Closes the end of a suction gripper's hollow body; the same piece serves both ends. Datum: centre of the body's end face.
- End face: 130 x 60 mm, with an opening of 98 x 40 mm and M5 threads, 14 mm deep, at (±57, ±22).
- Seal: a flat rubber frame, 105 x 51 x 1 mm with 9.5 mm outer corners, to be squeezed by a fifth.
- Inside: 60 kPa below the air outside.
- At the rear end an air hose is clipped to the cap's upper long edge, by an M6 screw 13 mm off the middle, to the right as seen from outside. It takes the hose's pull.
- Cartons stand close by, so no screw heads may stick out at the end.
- The cap may stand out by up to 20 mm. 600 a year.

The air presses this cap on with only 0.06 × 98 × 40 = 235 N, so strength doesn't set its thickness. The hose clip does: an M6 thread goes 12 mm into the edge of the plate, and 15 mm of aluminium leaves 3.7 mm between thread and seal recess.

The outline, 130 x 60 mm, matches the body and is laser-cut from 6061-T6. Four counterbores 7 mm deep sink the M5 heads and leave 8 mm under them.

On the inner face a recess of 106 x 52 mm, 0.8 mm deep, holds the 1 mm rubber frame. When the screws are tight the cap rests on the body, and the rubber is squeezed by exactly the 0.2 mm that is asked, however hard they are turned. The recess also keeps the frame in place during fitting.

Both caps get the clip's thread, so there is one part to stock; at the front it stays empty.

CAD program (build123d, mm):

```python
"""End cap. z = 0 is the face that lies on the body, and z points outwards; at the rear end -y is up."""

import math
from functools import cache
from typing import NamedTuple
from build123d import *

PITCH = {3: 0.5, 4: 0.7, 5: 0.8, 6: 1, 8: 1.25, 10: 1.5, 12: 1.75, 16: 2, 20: 2.5}  # ISO 261, coarse
CLEAR = {3: 3.4, 4: 4.5, 5: 5.5, 6: 6.6, 8: 9, 10: 11, 12: 13.5, 16: 17.5, 20: 22}  # ISO 273, medium
SINK = {4: 8, 5: 10, 6: 11, 8: 15, 10: 18, 12: 20, 16: 26, 20: 39}  # counterbores and spot faces
POINT = math.tan(math.radians(20))
CENTRE = [(0, 0)]


def top(z, x=0, y=0):
    return Plane((x, y, z), (1, 0, 0), (0, 0, 1))


def under(z, x=0, y=0):
    return Plane((x, y, z), (1, 0, 0), (0, 0, -1))


def near(y, x=0, z=0):
    """A face that looks to -y."""
    return Plane((x, y, z), (1, 0, 0), (0, -1, 0))


def four(u, v):
    return [(u, v), (-u, v), (-u, -v), (u, -v)]


class Holes(NamedTuple):
    """Holes that go into a face: "drill", "flat" (a flat-bottomed drill), "ream" or "tap". sink: diameter and height of a counterbore above that face. edge: chamfer of the mouth."""

    plane: Plane
    points: list
    d: float
    depth: float
    kind: str = "drill"
    sink: tuple = ()
    fine: float = 0
    point: float = POINT
    edge: float = 0

    @property
    def pitch(self):
        return self.fine or PITCH[self.d]

    @property
    def drill(self):
        """Diameter and full depth of the drill."""
        if self.kind == "tap":
            return round(self.d - self.pitch + 0.001, 1), self.depth + 3 * self.pitch
        if self.kind == "ream":
            return round(self.d - (0.2 if self.d < 13 else 0.5), 1), self.depth + 1
        return self.d, self.depth

    @property
    def profile(self):
        d, deep = self.drill
        steps = [(self.d / 2, -self.depth), (d / 2, -self.depth)] if d < self.d else []
        mouth = [(0, self.sink[1]), (self.sink[0] / 2, self.sink[1]), (self.sink[0] / 2, 0)] if self.sink else [(0, 0)]
        rim = [(self.d / 2 + self.edge, 0), (self.d / 2, -self.edge)] if self.edge else [(self.d / 2, 0)]
        return [*mouth, *rim, *steps, (d / 2, -deep), (0, -deep - self.point * d / 2 * (self.kind != "flat"))]

    def places(self, lift=0):
        return [self.plane.location * Pos(u, v, lift) for u, v in self.points]

    def threads(self):
        return [{"male": False, "d": self.d, "pitch": self.pitch, "from": list(a.position), "to": list(b.position)} for a, b in zip(self.places(), self.places(-self.depth))]


def tapped(plane, points, size, depth, sink=(), fine=0):
    return Holes(plane, points, size, depth, "tap", sink, fine)


def passing(plane, points, size, grip, sunk=0):
    """Clearance holes through grip; the screws' heads lie on the face, sunk below the surface."""
    return Holes(plane, points, CLEAR[size], grip + 1, "drill", (SINK[size], sunk) if sunk else ())


class Flat(NamedTuple):
    """A milled face or pocket about the plane's origin; without a corner radius the cutter runs out all round."""

    plane: Plane
    w: float
    h: float
    rise: float
    corner: float = 0


SUCTION = (265, 130, 60)
CAP_THICK, CAP_SCREWS = 15, four(57, 22)
GASKET, GASKET_CORNER = (105, 51, 1), 9.5
CAP_CUTS = dict(
    screws=passing(top(CAP_THICK - 7), CAP_SCREWS, 5, CAP_THICK - 7, 7),
    recess=Flat(under(0.8 * GASKET[2]), GASKET[0] + 1, GASKET[1] + 1, 0.8 * GASKET[2], GASKET_CORNER + 0.5),  # squeezes the gasket by a fifth
)
CAP_CLIP = tapped(near(-SUCTION[2] / 2, -13, CAP_THICK / 2), CENTRE, 6, 12)


def broken(profile):
    """The outline with each corner that has a third number chamfered by it."""
    out = []
    for k, (r, z, *c) in enumerate(profile):
        if not c:
            out.append((r, z))
            continue
        for other in (profile[k - 1], profile[(k + 1) % len(profile)]):
            f = c[0] / math.hypot(other[0] - r, other[1] - z)
            out.append((r + f * (other[0] - r), z + f * (other[1] - z)))
    return out


def half_plane(plane):
    return Plane(plane.origin, plane.x_dir, -plane.y_dir)


def turned(profile, plane=Plane.XY, mode=Mode.ADD):
    """Revolves an outline of (radius, height) about the plane's normal."""
    with BuildSketch(half_plane(plane)) as half:
        Polygon(*broken(profile), align=None)
    revolve(half.sketch, Axis(plane.origin, plane.z_dir), mode=mode)


def slab(plane, w, h, depth, corner=0, taper=0, mode=Mode.ADD):
    with BuildSketch(plane) as outline:
        RectangleRounded(w, h, corner) if corner else Rectangle(w, h)
    extrude(outline.sketch, depth, plane.z_dir, taper=taper, mode=mode)


def cutter(cut):
    with BuildPart() as tool:
        if isinstance(cut, Flat):
            slab(Plane.XY, cut.w, cut.h, cut.rise, cut.corner)
        else:
            turned(cut.profile)
    return [at * tool.part.solid() for at in (cut.places() if isinstance(cut, Holes) else [cut.plane.location])]


def machine(*cuts):
    """Takes milled faces and seats off the piece in hand, then its holes."""
    for cut in sorted(cuts, key=lambda c: isinstance(c, Holes)):
        add(cutter(cut), mode=Mode.SUBTRACT)


def plate(size, corner, holes=(), floor=0):
    """A plate with round corners and cut holes, given as (diameter, points)."""
    with BuildSketch(top(floor)) as outline:
        RectangleRounded(*size[:2], corner)
        for d, points in holes:
            with Locations(*points):
                Circle(d / 2, mode=Mode.SUBTRACT)
    extrude(outline.sketch, size[2], (0, 0, 1))


@cache
def make_end_cap():
    with BuildPart() as cap:
        plate((*SUCTION[1:], CAP_THICK), 3)
        machine(*CAP_CUTS.values(), CAP_CLIP)
    return cap.part


result = make_end_cap()
```
